This is the floor of a boom machine's slewing upper part. Origin on the slewing axis, x toward the boom; 40 a year.

- Slewing ring below: 16 M16 screws on 650 mm, first at 11.25°; 60 kN and 50 kN m. Between it and the plate lies a 10 mm seat ring, 700 mm outside and 590 mm inside, which is welded under the plate and then faced flat within 0.15 mm.
- The fixed outer ring's M16 screws, on 750 mm, must be reachable from above.
- Counterweight, M20 from below: (-480, ±380), (-480, ±630), (-715, ±380).
- Slew gearbox: 130 mm pilot at (0, 483), six M12 on 210 mm.
- Oil swivel underneath: three M10 on 150 mm; its 100 mm neck comes up through the plate and carries the hoses.
- Lock plunger M36 x 2 at (600, 0); sensor M18 x 1 at (700, 0).
- Units on top: M12 (-220, -420), (180, -420); M10 (-340, 322), (-170, 322), (540, 470), (300, -345); M8 (320, 322), (320, 533), (220, 680), (340, 680).
- Side trays join at y = ±700.
- Welded on top: the tower's two cheeks, 20 mm S355 on edge, from y = ±200 to ±220 and x = -840 to 960, at least 220 mm high.
- Engine air leaves downward between y = -670 and -400.

Everything above hangs on the 650 mm screw circle. The moment pulls the worst screw with 4 x 50 / (16 x 0.65) = 19 kN, which is light for an M16. I can keep one flat plate without ribs of its own, because the tower's cheeks stiffen it: even at their lowest, 220 mm, the two alone would take the moment with 50,000,000 / (2 x 20 x 220² / 6) = 155 MPa, and S355 of that thickness yields at 345.

It is 25 mm S355, cut to outline. That thickness also gives full threads for the plunger, sensor, gearbox and small units, so no nuts are needed underneath. The gearbox's pilot is bored, and the holes drilled and tapped, after welding. Weld heat would otherwise shift the gear's centre distance.

Twenty access holes for the outer ring would weaken the plate. One 40 mm hole at x = -375 does the job, because slewing brings each screw beneath it. A 104 mm hole in the middle passes the swivel's 100 mm neck with 2 mm all round. Two rounded windows, 300 x 180 and 225 x 250 mm, let about 0.11 m² of cooling air out under the engine. The sides run straight at y = ±700 for the trays' welds.

CAD program (CadQuery, mm):

```python
"""Table plate. Slewing brings each screw of the outer ring under the access hole."""

import math
import cadquery as cq

TABLE = 885
FLOOR = 910
MODULE = 6
RING_TEETH = 140
PINION_TEETH = 21
PINION_Y = MODULE * (RING_TEETH + PINION_TEETH) / 2
OUTER_CIRCLE = 750
INNER_CIRCLE = 650
INNER_BOLTS = 16
DRIVE_CIRCLE = 210
SWIVEL_CIRCLE = 150
LOCK_X = 600
TARGET_X = 700
TABLE_Y = 700
FLOOR_VENTS = [(-170, -660, 130, -480), (235, -660, 460, -410)]  # under the engine: with the holes in its wall and the gap under the hood they let the cooling air out
EARTH_STUDS = [(540, 470), (300, -345)]  # for the battery and the engine
WEIGHT_BOLTS = [(x, s * y) for s in (-1, 1) for x, y in ((-480, 380), (-480, 630), (-715, 380))]
CRANK = (-620, 1180)  # y and z of the engine's crankshaft
ENGINE_FEET = [(x, CRANK[0] + y) for x in (-220, 180) for y in (-200, 200)]
TANK_BOLTS = [(x, y) for x in (-340, -170) for y in (322, 858)]
BATTERY, BATTERY_SIZE, BATTERY_RODS = (170, 340), (300, 175, 200), (322, 533)
SPARE_PUMP, TILT_SENSOR = (280, 630), (20, 750)
CLEAR = {10: 11, 16: 17.5, 20: 22}  # size: clearance hole


def circle(d, count, start=0):
    angles = [start + 360 * k / count for k in range(count)]
    return [(d / 2 * math.cos(math.radians(a)), d / 2 * math.sin(math.radians(a))) for a in angles]


INNER_SCREWS = circle(INNER_CIRCLE, INNER_BOLTS, 180 / INNER_BOLTS)
FLOOR_THREADS = [  # x, y, size: what is screwed to the floor of the two bays
    *[(x, y, 12) for x, y in ENGINE_FEET], *[(x, y, 10) for x, y in TANK_BOLTS], *[(BATTERY[0] + BATTERY_SIZE[0] / 2, y, 8) for y in BATTERY_RODS],
    *[(SPARE_PUMP[0] + x, SPARE_PUMP[1] + 50, 8) for x in (-60, 60)], *[(TILT_SENSOR[0] + x, TILT_SENSOR[1], 6) for x in (-40, 40)], *[(x, y, 10) for x, y in EARTH_STUDS]]

thick = FLOOR - TABLE
half = [(-865, 215), (-550, TABLE_Y), (480, TABLE_Y), (650, 310), (720, 240), (975, 240)]

plate = (
    cq.Workplane("XY")
    .polyline(half + [(x, -y) for x, y in reversed(half)])
    .close()
    .extrude(thick)
    .edges(cq.selectors.BoxSelector((470, -TABLE_Y - 10, -1), (490, TABLE_Y + 10, thick + 1)))
    .fillet(60)
    .edges("|Z and >X")
    .fillet(15)
)

for x0, y0, x1, y1 in FLOOR_VENTS:
    vent = (
        cq.Workplane("XY")
        .center((x0 + x1) / 2, (y0 + y1) / 2)
        .rect(x1 - x0, y1 - y0)
        .extrude(thick)
        .edges("|Z")
        .fillet(40)
    )
    plate = plate.cut(vent)

holes = [  # spots, diameter
    ([(0, 0)], 104),
    ([(-OUTER_CIRCLE / 2, 0)], 40),
    ([(0, PINION_Y)], 130),
    (INNER_SCREWS, CLEAR[16]),
    (WEIGHT_BOLTS, CLEAR[20]),
    (circle(SWIVEL_CIRCLE, 3), CLEAR[10]),
    ([(x, y + PINION_Y) for x, y in circle(DRIVE_CIRCLE, 6)], 12),
    ([(LOCK_X, 0)], 36),
    ([(TARGET_X, 0)], 18),
    *[([(x, y)], size) for x, y, size in FLOOR_THREADS if abs(y) < TABLE_Y],
]

result = plate.faces(">Z").workplane(origin=(0, 0, thick))
for spots, d in holes:
    result = result.pushPoints(spots).hole(d)
```
